Design the rear half of a quarter-turn fastener that locks a touch guard into an electrical enclosure. Distances are from the guard's back face and the fastener's axis.

- The enclosure's frame has its inner face 7.8 mm from the axis. Its rear edge lies 23.8 mm behind the guard; the lock catches there.
- Turn: 90 degrees, from locked to clear of the frame, stopped at both ends by the frame itself.
- Drive: a split stem, 6 mm across and 4.4 mm over two flats, with barbs 7 mm wide whose shoulders stand 13 mm behind the guard.
- Brake: an O-ring of 8 mm bore and 3 mm cord between this part and the guard, squeezed 10 to 30%.
- The guard is 3 ±0.3 mm thick. The stem hangs from its front face, so a thicker sheet draws this part forward.
- The guard goes in straight with the fasteners fitted, and should find its own way past the frame.
- Live parts nearby; 16,000 a year.

The catch lies 24 mm behind the guard, so the cam is a long sleeve with a lip at its far end. It is moulded in PA6-GF30, which insulates.

The lip is 3.5 mm thick and reaches 13 mm from the axis, 5.2 mm of it behind the frame. It stands 0.3 mm clear of the frame's edge. A sheet at the top of its tolerance draws it forward by just that much, and a 0.8 mm chamfer leads it under.

Two fins, 2 mm thick, stand opposite each other at 45 degrees to the lip. One meets the frame when the lip points at the wall, the other after 90 degrees. Their rear corners are bevelled by 2.5 mm to guide the guard in.

The front shoulder lies 2.4 mm behind the guard, so the 3 mm cord is squeezed by 20%, and by 10 to 30% as the sheet varies. The bore fits the stem's flats for 12.4 mm, then widens to make the shoulder that the barbs hold.

The part in OpenSCAD (millimetres):

```openscad
// Latch cam. Sleeve behind the guard, Z = 0 at the guard. Its lip turns under the wall frame

$fn = 96;
eps = 0.01;

DRAFT = 0.5;
BASE_DEPTH = 127;
ROOM_INSET = 21;
OPENING_FRONT = 102.5;
FLANGE_T = 6.5;
TUNNEL_STEP = 1;
TUNNEL_DRAFT = 1;
GUARD_BACK = 125;
SHEET_TOLERANCE = 0.3;  // of the guard's thickness, as supplied
LATCH_INSET = 29;
LATCH_STEM_D = 6;
LATCH_FLATS = 4.4;
LATCH_GRIP = 13;
CAM_D = 13;
CAM_PLAY = SHEET_TOLERANCE + 0.3;  // it snaps on over the thickest sheet
CAM_LEAD_IN = 0.8;
CAM_REACH = 13;
CAM_TIP_W = 6;
CAM_LIP_T = 3.5;
CAM_LIP_R = 1.5;
CAM_FIN_T = 2;
CAM_FIN_H = 4;
CAM_FIN_LEAD_IN = 2.5;
RING_BORE = 8;
RING_GAP = 2.4;
LATCH_TURN = 90;

ledge = OPENING_FRONT - TUNNEL_STEP - (ROOM_INSET - FLANGE_T) * tan(TUNNEL_DRAFT) - GUARD_BACK - SHEET_TOLERANCE;
end = ledge - CAM_LIP_T;
frame = LATCH_INSET - ROOM_INSET - (BASE_DEPTH - GUARD_BACK - ledge) * tan(DRAFT);
span = (frame - CAM_FIN_T / 2) / cos(LATCH_TURN / 2);
nose = span + CAM_FIN_T / 2 - CAM_FIN_LEAD_IN;

// How far a drafted wall leans in over a height
function lean(h) = h * tan(DRAFT);

// Upright round peg between two heights, narrowing toward the top by its draft
module peg(d, bottom, top) {
    h = top - bottom;
    translate([0, 0, bottom])
        cylinder(h = h, r1 = d / 2, r2 = d / 2 - lean(h));
}

// Stem with two flats, narrowing downward from Z = 0
module latch_stem(play, depth) {
    r = LATCH_STEM_D / 2 + play;
    half = LATCH_FLATS / 2 + play;
    low = half - lean(depth);
    intersection() {
        translate([0, 0, -depth])
            cylinder(h = depth, r1 = r - lean(depth), r2 = r);
        rotate([90, 0, 90])
            linear_extrude(height = 2 * LATCH_STEM_D, center = true)
                polygon([[-low, -depth], [low, -depth], [half, 0], [-half, 0]]);
    }
}

// Tapered lip with rounded corners and a chamfered upper edge
module lip() {
    root = CAM_D / 2 - 0.5;
    slope = (root - CAM_TIP_W / 2) / CAM_REACH;
    side_h = CAM_LIP_T - CAM_LEAD_IN;
    side_r = CAM_LIP_R - lean(side_h);
    hull()
        for (x = [CAM_LIP_R, CAM_REACH - CAM_LIP_R], side = [-1, 1]) {
            y = root - slope * x - CAM_LIP_R / cos(atan(slope));
            translate([x, side * y, end]) {
                cylinder(h = side_h, r1 = CAM_LIP_R, r2 = side_r);
                translate([0, 0, side_h])
                    cylinder(h = CAM_LEAD_IN, r1 = side_r, r2 = CAM_LIP_R - lean(CAM_LIP_T) - CAM_LEAD_IN);
            }
        }
}

module fins() {
    intersection() {
        rotate([0, 0, LATCH_TURN / 2])
            hull()
                for (x = [-span, span])
                    translate([x, 0, 0])
                        peg(CAM_FIN_T, end, ledge + CAM_FIN_H);
        translate([0, 0, end])
            cylinder(h = -end, r1 = nose, r2 = nose - end);
    }
}

difference() {
    union() {
        lip();
        // Sleeve, with a seat for the friction ring
        peg(CAM_D, end, -RING_GAP);
        translate([0, 0, -RING_GAP - eps])
            cylinder(h = RING_GAP - CAM_PLAY + eps, d = RING_BORE);
        // Two fins meet the frame at the ends of the quarter turn; their bevels lead the guard in
        fins();
    }
    latch_stem(0.17, LATCH_GRIP + eps);
    peg(LATCH_STEM_D + 1.7, end - eps, -LATCH_GRIP);
}
```
